On a tracked snow vehicle, two plain-bored rollers hold up the top run of each track, and this part carries both of them from an 8 mm stainless side plate, which has a 30.2 mm hole for it. Measured from the plate's outer face, the rollers' hubs lie from 34 to 59 mm and from 140 to 165 mm; their bores are 20 mm, they turn freely but must not wander sideways, and the outer one comes off for a change of track. Between 70 and 134 mm the track's guide horns pass 26 mm above the axis. The top run weighs 5.5 kg; in a 5 g jolt that is 270 N, at worst all on the outer roller, whose rim is centred at 155 mm. It works in wet snow at –40 °C. Twenty are needed a year.

This is a cantilever that must stand square on a plate and carry two running fits, so I turn it in one piece from 304 bar, which welds to the stainless plate.

A 30 mm spigot, 4 mm long, centres it in the 8 mm plate. The other half of the hole stays open for a second weld from behind. Outside the plate a 38 mm body runs to 33.8 mm, where its shoulder stops the inner roller.

The journal is 19.8 mm, 0.2 mm under the rollers' bore. With all 270 N on the outer roller, bending at the shoulder is 270 × 121 / 762 = 43 MPa. The slim journal also leaves 16 mm under the guide horns.

Three 19 mm grooves, 1.3 mm wide, take 20 mm shaft circlips: one outside the inner roller and one each side of the outer. They leave the rollers about 0.2 mm of play each way. The end runs on to 176 mm, so 9.5 mm of solid metal backs the last groove.

CAD program (FreeCAD, mm):

```python
"""Roller stub."""

import FreeCAD as App
import Part
from FreeCAD import Vector

TUB_HALF = 250
TRACK_Y = 360
ROLLER_BORE = 20
ROLLER_W = 30
DISC_OUT = 70
CARRIER_T = 8
CARRIER_Y = TUB_HALF + CARRIER_T
TRACK_OFF = TRACK_Y - CARRIER_Y
ROLLER_DISH = 5
ROLLER_AT = (TRACK_OFF - DISC_OUT + 2, TRACK_OFF + DISC_OUT - 2 - ROLLER_W)  # backs of the two rollers on their stub
POST_SPIGOT_D = 30
POST_SPIGOT_L = 4
END_FLOAT = 0.2
CLIP_20 = (19, 1.2, 1.3)
ROLLER_CLIPS = (ROLLER_AT[0] + ROLLER_W - ROLLER_DISH + END_FLOAT, ROLLER_AT[1] - END_FLOAT - CLIP_20[2], ROLLER_AT[1] + ROLLER_W - ROLLER_DISH + END_FLOAT)


def turned(*points):
    """A body of revolution about z from its half section: (radius, z), or (radius, z, chamfer) where a corner is broken."""
    places = [Vector(point[0], 0, point[1]) for point in points]
    corners = []
    for k, point in enumerate(points):
        here = places[k]
        ways = [(places[j % len(points)] - here).normalize() for j in (k - 1, k + 1)]
        corners += [here + way * point[2] for way in ways] if len(point) > 2 else [here]
    section = Part.Face(Part.makePolygon(corners + corners[:1]))
    return section.revolve(Vector(0, 0, 0), Vector(0, 0, 1), 360)


def make_roller_stub():
    inner, end = TRACK_OFF - DISC_OUT + 2, TRACK_OFF + DISC_OUT + 4
    spigot, journal, (groove, _, width) = POST_SPIGOT_D / 2, ROLLER_BORE / 2 - 0.1, CLIP_20
    grooves = [point for z in ROLLER_CLIPS for point in ((journal, z), (groove / 2, z), (groove / 2, z + width), (journal, z + width))]
    return turned((0, -POST_SPIGOT_L), (spigot, -POST_SPIGOT_L, 1), (spigot, 0), (19, 0), (19, inner - END_FLOAT, 2), (journal, inner - END_FLOAT), *grooves, (journal, end, 1), (0, end))


result = make_roller_stub()
Part.show(result)
```
